This gear brings a toy's motor power to the main shaft, and must let go when a child blocks the legs. Heights are from the face where it meets the driven half of the clutch.
- It turns free on a 4 mm steel shaft.
- It is driven by a 10-tooth pinion, module 0.5, 20 degrees, profile shift +0.3, on a centre 13 mm away. The pinion spans heights 0.3 to 3.4 mm. From there up a gear of 18.7 mm, in one piece with it, overhangs the wheel; the two can rise by 0.4 mm.
- The driven half is an acetal disc of 11 mm with six radial teeth, 0.7 mm high with 45-degree flanks, between radii 3.2 and 5.1 mm.
- A coil spring, 6 mm outside, presses on it from above with 14 N, at height 2.6 mm.
- The clutch slips at 0.11 N m, and the wheel must ride over the teeth without harm.
- Yearly need: 100,000. Grease is allowed.

A centre distance of 13 mm with a 10-tooth pinion of module 0.5 leaves 42 teeth. Their profile shift is -0.3, so that the pinion's +0.3 keeps the distance. At slip a tooth carries 110/10.5 = 10.5 N. The wheel then rises by the clutch teeth's 0.7 mm, its top to 3.3 mm, which is 0.1 mm under the pinion's gear; should play close that gap, the gear rises with it.

Acetal suits both jobs: it slides on the steel shaft and, with grease, over the clutch teeth. These are acetal too, and a dry pair would squeak and wear, so the clutch must be greased. The wheel is one moulding. Its teeth are 2.3 mm wide, from 0.3 mm above the clutch face, level with the pinion's lower end.

A low disc of 11 mm carries six notches that match the driven teeth with 0.04 mm of play. A ring 1 mm deep is sunk into the top to even out the walls; it leaves 1.3 mm of web, 1.6 mm over the disc, and nearly 0.9 mm over the notches. Inside it the hub keeps its full height out to a radius of 3.6 mm, which seats the spring. The bore is 4.15 mm.

The model, in build123d:

```python
"""Main wheel. From its clutch face. It turns free on the main shaft, and the spring holds its notches on the teeth of the clutch's driven half."""

import math
from build123d import *

def polar(r, angle, at=(0, 0)):
    return at[0] + r * math.cos(math.radians(angle)), at[1] + r * math.sin(math.radians(angle))


def slope(angle):
    return math.tan(math.radians(angle))


BEARING = 0.15
MAIN_SHAFT_D = (4, 3.2, 2.8, 2.5)
FINE = 0.5
MAIN_WHEEL = 42
FINE_SHIFT = 0.3
BACKLASH = 0.12
CLUTCH_Z, CLUTCH_D, CLUTCH_TEETH, MAIN_WHEEL_Z = 17.6, 11, 6, (17.9, 20.2)
CUT = Mode.SUBTRACT
UP = (0, 0, 1)


def spot(axis, u, v, w):
    """The point w along an axis, at u, v on the other two in the order x, y, z."""
    return Vector(*{"x": (w, u, v), "y": (u, w, v), "z": (u, v, w)}[axis])


def sides(half):
    """The outline whose right half is given."""
    return [*half, *((-u, *rest) for u, *rest in half[::-1] if u)]


def contour(corners, place, r=0, inset=0):
    """A closed wire through corners (u, v) or (u, v, radius), set in by inset; place(u, v) puts it in space."""
    points = [Vector(c[0], c[1]) for c in corners]
    hand = math.copysign(1, sum(a.cross(b).Z for a, b in zip(points, points[1:] + points[:1])))
    runs = []
    for k, corner in enumerate(corners):
        come, go = (points[k] - points[k - 1]).normalized(), (points[(k + 1) % len(points)] - points[k]).normalized()
        bend = math.atan2(come.cross(go).Z, come.dot(go))
        left = Vector(-(come + go).Y, (come + go).X).normalized()
        point = points[k] + left * (hand * inset / math.cos(bend / 2))
        radius = corner[2] if len(corner) > 2 else r
        if radius:
            radius = max(radius - inset * math.copysign(1, bend * hand), 0.1)
            back = radius * math.tan(abs(bend) / 2)
            runs.append([point - come * back, point + left * math.copysign(radius / math.cos(bend / 2) - radius, bend), point + go * back])
        else:
            runs.append([point])
    runs, edges = [[place(p.X, p.Y) for p in run] for run in runs], []
    for run, after in zip(runs, runs[1:] + runs[:1]):
        edges += [Edge.make_three_point_arc(*run)] if len(run) > 1 else []
        edges += [Edge.make_line(run[-1], after[0])] if (run[-1] - after[0]).length > 1e-5 else []
    return Wire(edges)


def prism(axis, corners, a, b, draft=0, r=0, inset=0):
    """An outline extruded along an axis from a to b, narrowing by draft."""
    def sketch(level, more=0):
        return Face(contour(corners, lambda u, v: spot(axis, u, v, level), r, inset + more))

    with BuildPart() as feature:
        if draft:
            loft([sketch(a), sketch(b, abs(b - a) * slope(draft))], ruled=True)
        else:
            extrude(sketch(a), amount=abs(b - a), dir=spot(axis, 0, 0, b - a).normalized())
    return feature.solid()


def turned(axis, profile, at=(0, 0), r=0):
    """A profile of (radius, height) or (radius, height, corner radius) revolved about an axis."""
    sketch = Face(contour(profile, lambda radius, w: spot(axis, at[0] + 0.6 * radius, at[1] + 0.8 * radius, w), r))
    with BuildPart() as feature:
        revolve(sketch, Axis(spot(axis, *at, 0), spot(axis, 0, 0, 1)))
    return feature.solid()


def teeth(axis, level, module, count, shift=0, tip=None, only=None, turn=0):
    """The sketch of involute teeth of 20 degrees, one of them centred at turn; only: so many teeth, and the rest of the rim plain."""
    pitch, pressure = module * count / 2, math.radians(20)
    base, root = pitch * math.cos(pressure), pitch - module * (1.25 - shift)
    low, tip = max(base, root), tip or pitch + module * (1 + shift)

    def involute(r):
        angle = math.acos(min(base / r, 1))
        return math.tan(angle) - angle

    def at(r, angle, flank=0):
        half = (math.pi / 2 + 2 * shift * math.tan(pressure) - BACKLASH / 2 / module) / count + involute(pitch) - involute(r)
        return spot(axis, *polar(r, angle + flank * math.degrees(half)), level)

    arc, line, edges = Edge.make_three_point_arc, Edge.make_line, []
    angles = [turn + 360 / count * k for k in range(only or count)]
    for this, following in zip(angles, [*angles[1:], angles[0] + 360]):
        edges += [line(at(root, this, -1), at(low, this, -1))] if low > root else []
        edges += [arc(*(at(r, this, -1) for r in (low, (low + tip) / 2, tip))), line(at(tip, this, -1), at(tip, this, 1))]
        edges += [arc(*(at(r, this, 1) for r in (tip, (low + tip) / 2, low)))]
        edges += [line(at(low, this, 1), at(root, this, 1))] if low > root else []
        edges += [arc(at(root, this, 1), at(root, (this + following) / 2), at(root, following, -1))]
    return Face(Wire(edges))


def bore(axis, d, a, b, at=(0, 0)):
    """A hole from a to b, with a lead-in at a."""
    way = math.copysign(1, b - a)
    return turned(axis, [(0, a - way), (d / 2 + 0.25, a - way), (d / 2 + 0.25, a), (d / 2, a + way * 0.3), (d / 2, b), (0, b)], at)


def clutch_tooth(play=0):
    return prism("x", sides([(1.1 + play, -0.2), (0.2 + play, 0.7 + play)]), 3.2 - 2 * play, CLUTCH_D / 2 - 0.4 + 12 * play)


z0, z1 = (z - CLUTCH_Z for z in MAIN_WHEEL_Z)
with BuildPart() as wheel:
    with BuildSketch():
        Circle(CLUTCH_D / 2)
    extrude(amount=z0)
    extrude(teeth("z", z0, FINE, MAIN_WHEEL, -FINE_SHIFT), amount=z1 - z0, dir=UP)
    add(turned("z", [(3.5, z1 + 1), (3.7, z1 - 1), (8.2, z1 - 1), (8.4, z1 + 1)]), mode=CUT)  # the web
    with PolarLocations(0, CLUTCH_TEETH):
        add(clutch_tooth(0.04), mode=CUT)
    add(bore("z", MAIN_SHAFT_D[0] + BEARING, 0, 8), mode=CUT)

result = wheel.part
```
